Cooling water enters and leaves a vacuum pump's body coil through two identical ports, fixed to the outside of the body wall. Positions are from the end of the coil's tube.
- Wall: stainless, Ø406. It has vacuum behind it, and no joint may have water on one side and vacuum on the other.
- Coil: straight 10 mm tube with an 8 mm bore, level and tangential, its axis 6.5 mm off the wall. It needs 7 mm of socket.
- Hose: a G1/4 male fitting, pointing straight away from the wall.
- Room: a window in the outer cover leaves 25 mm to each side and at least 20 mm above and below.
- The same piece must serve at the coil's top and bottom, where the tube arrives from opposite sides.
- Water at 20 to 45 °C and up to 3 bar, 5 L/min.
- Make 400 a year.

The port has to turn the water through a right angle close to the wall, without wetting the wall. A plain round elbow does it, turned from stainless 304, which resists the water and brazes to wall and tube. Turned half round, the same piece serves the other end of the coil.

The body is Ø30 mm, and 23 mm long in line with the tube's end. Its radius holds the 7 mm tube socket and still leaves a 2 mm shoulder before the 11.8 mm bore, so the tube stops there. The length comes from the coil: its axis lies 16.5 mm below the hose face, and the 12 mm of G1/4 thread ends just short of the 8 mm side way.

The base is closed, with 1.4 mm left at its thinnest, under the socket. Water therefore stays inside the boss. Pressure pushes the fitting out with only 0.3 × 136 = 41 N. The 11.8 mm bore must end flat at 19 mm, as drawn: an ordinary drill's point would run 3.5 mm deeper and leave only 0.6 mm of base.

The base is hollowed to a radius of 203 mm, square to the socket, to fit the round wall. A flat base touches it only in line with the tube's end, 8 mm from the boss's axis, and the gap grows to 1.3 mm at the far edge; silver braze fills about 0.2 mm. The hollow is milled into a blank 24.5 mm long, so that 23 mm is left at that line. It is even about the line, so it also fits with the boss turned half round.

CAD program (build123d, mm):

```python
"""Water boss. An elbow: it stands on the body tube, and the coil enters its side.

The origin is the middle of the hose face, and z points away from the wall; the end of the coil's tube is at (0, 8, -16.5).
"""

from math import radians, tan
from build123d import *

BRAZE_PLAY = 0.1
COIL_D = 10
COIL_BORE = 8
SOCKET = 7
END_LIFT = 1.5
G14 = 13.16
G14_CORE = 11.8
WATER_THREAD = 12
WATER_BOSS_D = 30
WATER_BOSS_L = 23
WATER_DRILL = 19
BODY_D = 406  # the wall that the base fits
BASE_SPARE = 1.5  # the blank's extra length, for the hollow in its base
JET_ANGLE = 30
CHAMFER = 0.5
WAY_H = COIL_D / 2 + END_LIFT
UP, DOWN = (Align.CENTER, Align.CENTER, Align.MIN), (Align.CENTER, Align.CENTER, Align.MAX)


def drop(width, angle=JET_ANGLE):
    """Height of a cone that widens by so much."""
    return width / tan(radians(angle))


BOSS_MOUTH = Vector(0, WATER_BOSS_D / 2, WAY_H - WATER_BOSS_L)  # middle of the socket's mouth, in the boss's side
BOSS_WAYS = [(BOSS_MOUTH, Vector(0, -1, 0), *size) for size in ((COIL_D + BRAZE_PLAY, SOCKET), (COIL_BORE, WATER_BOSS_D / 2))]


def boss(d, length, hole, depth, core=0, core_depth=0):
    """A round piece with its tapped face at z = 0, standing below it."""
    with BuildPart() as part:
        Cylinder(d / 2, length, align=DOWN)
        chamfer(part.edges().sort_by(Axis.Z)[-1], CHAMFER)
        Hole(hole / 2, depth)
        if core:
            Hole(core / 2, core_depth)
    return part.part


blank = boss(WATER_BOSS_D, WATER_BOSS_L + BASE_SPARE, G14, WATER_THREAD, G14_CORE, WATER_DRILL)
ways = BOSS_WAYS

with BuildPart() as part:
    add(blank)
    for mouth, way, d, depth in ways:
        with Locations(Plane(mouth + way * depth, z_dir=way)):
            Cylinder(d / 2, depth + 1, align=DOWN, mode=Mode.SUBTRACT)
            Cone(d / 2, 0, drop(d / 2, 118 / 2), align=UP, mode=Mode.SUBTRACT)
    # The hollow's axis is the body's own, straight below the end of the coil's tube
    with Locations(Plane((0, WATER_BOSS_D / 2 - SOCKET, -WATER_BOSS_L - BODY_D / 2), z_dir=(1, 0, 0))):
        Cylinder(BODY_D / 2, BODY_D, mode=Mode.SUBTRACT)

result = part.part
```
